When a folding wheelchair is open, a link on each side ties its rear legs to the front frame. In the fold it guides them forward.

Datum: the front pivot, with distances along and above the line to the rear pivot.
- Pivots 269.0 mm apart. Each takes a flanged bush, 12 mm outside and 8 mm long under its flange. The flanges face outward on both sides of the chair.
- Pull: 6.7 kN when a wheel hits a step.
- Folded, a 22 mm cross tube lies with its centre 149 along and 16.4 above. It must stay free.
- Folded, the rear cross member must come to rest on the link 97 along and 20 below.
- A basket hangs on two M4 screws, 35 and 228 along, 3.5 below.
- The link moves in one plane, in a gap about 10 mm wide.
- 6,000 a year; painted, outdoors.

The link is pulled in its own plane, so flat 6061-T6 plate does, cut by laser with its outline free. It is 8 mm thick, as long as the bushes' sleeves. Both eyes are reamed to 12 mm and chamfered by 0.4 mm on both faces. The same plate serves left and right, and on the right the bushes go in from the other face: left sharp, its edge could shave them and keep their flanges from lying flat.

The body is 22 mm wide and straight on the line of pull, with eyes of 26 mm. Across an eye, 14 x 8 mm is left, which gives 60 MPa on average.

Folded, the cross tube's underside comes down to 5.4 mm above the line, and a straight edge at 11 would hit it. A scallop lowers the edge to 4.5 mm there. The section left is 15.9 mm wide and 3.4 mm off the line, so 6.7 kN gives 53 MPa of pull and 68 of bending: about 120 MPa, the highest in the body.

A toe with a flat end, 20 mm below the line, meets the cross member. Three 6 mm slots lighten the body away from the scallop, and the basket's holes are tapped.

The part in OpenSCAD (millimetres):

```openscad
// Fold link.

$fn = 96;
eps = 0.01;

LINK_FRONT = [216, 300];
LINK_REAR = [482, 340];
LINK_T = 8;
FOLD_LINK_L = norm(LINK_REAR - LINK_FRONT);
FOLD_LINK_HALF = 11;
FOLD_LINK_EYE = 13;
// straight on its line of pull; folded, a toe lies on the rear cross member, and a scallop passes the cross tube
FOLD_LINK_STOP = [97, -20];
FOLD_LINK_WAIST = [149, 3.2];
FOLD_LINK = [
    eye([0, 0], FOLD_LINK_EYE),
    [FOLD_LINK_STOP.x - 24, -FOLD_LINK_HALF, 30],
    for (u = [-6, 6]) [FOLD_LINK_STOP.x + u, FOLD_LINK_STOP.y, 4],
    [FOLD_LINK_STOP.x + 24, -FOLD_LINK_HALF, 30],
    eye([FOLD_LINK_L, 0], FOLD_LINK_EYE),
    [FOLD_LINK_WAIST.x + 34, FOLD_LINK_HALF, 30],
    [FOLD_LINK_WAIST.x, FOLD_LINK_WAIST.y, 50],
    [FOLD_LINK_WAIST.x - 34, FOLD_LINK_HALF, 30]
];
FOLD_LINK_SLOTS = [[48, 74], [86, 110], [186, 215]];
SLOT_R = 3;
BASKET_STUDS = [[35, -3.5], [228, -3.5]];
STUD_D = 4;
BORE_D = 12;
COUNTERSINK_D = 12.8;

// In an outline: an arc about a centre. Every other entry is a corner, [x, y, its radius].
function eye(centre, radius) = [centre.x, centre.y, radius, "eye"];

// The unit vector to the right of a heading.
function out(way) = [sin(way), -cos(way)];

// The lines and tangent arcs that run counter-clockwise through corners and round eyes.
function outline(points) =
    let (
        count = len(points),
        centres = [for (p = points) [p.x, p.y]],
        radii = [for (p = points) len(p) > 3 ? p[2] : 0],
        ways = [for (i = [0 : count - 1])
            let (j = (i + 1) % count, step = centres[j] - centres[i])
            atan2(step.y, step.x) - asin((radii[j] - radii[i]) / norm(step))]
    )
    [for (i = [0 : count - 1])
        let (
            before = ways[(i + count - 1) % count],
            after = ways[i],
            round_eye = radii[i] > 0,
            turn = round_eye ? (after - before + 720) % 360
                             : (after - before + 900) % 360 - 180,
            radius = round_eye ? radii[i] : sign(turn) * points[i][2],
            centre = round_eye ? centres[i]
                : centres[i] - (out(before) + out(after)) * radius / (1 + out(before) * out(after)),
            steps = ceil(abs(turn) / 2)
        )
        for (k = [0 : steps]) centre + radius * out(before + turn * k / steps)];

module slot(span) {
    hull()
        for (u = span)
            translate([u, 0]) circle(r = SLOT_R);
}

// A countersink from its mouth at z = 0, upward.
module countersink() {
    sink = (COUNTERSINK_D - BORE_D) / 2;
    translate([0, 0, -eps])
        cylinder(r1 = COUNTERSINK_D / 2 + eps, r2 = BORE_D / 2 - eps, h = sink + 2 * eps);
}

module reamed() {
    translate([0, 0, -1]) cylinder(d = BORE_D, h = LINK_T + 2);
    translate([0, 0, LINK_T]) mirror([0, 0, 1]) countersink();
    countersink();  // chamfers the other face, where the bushes go in on the right
}

module fold_link() {
    difference() {
        linear_extrude(LINK_T)
            difference() {
                polygon(outline(FOLD_LINK));
                for (span = FOLD_LINK_SLOTS) slot(span);
                for (p = BASKET_STUDS) translate(p) circle(d = STUD_D);
            }
        for (u = [0, FOLD_LINK_L])
            translate([u, 0, 0]) reamed();
    }
}

fold_link();
```
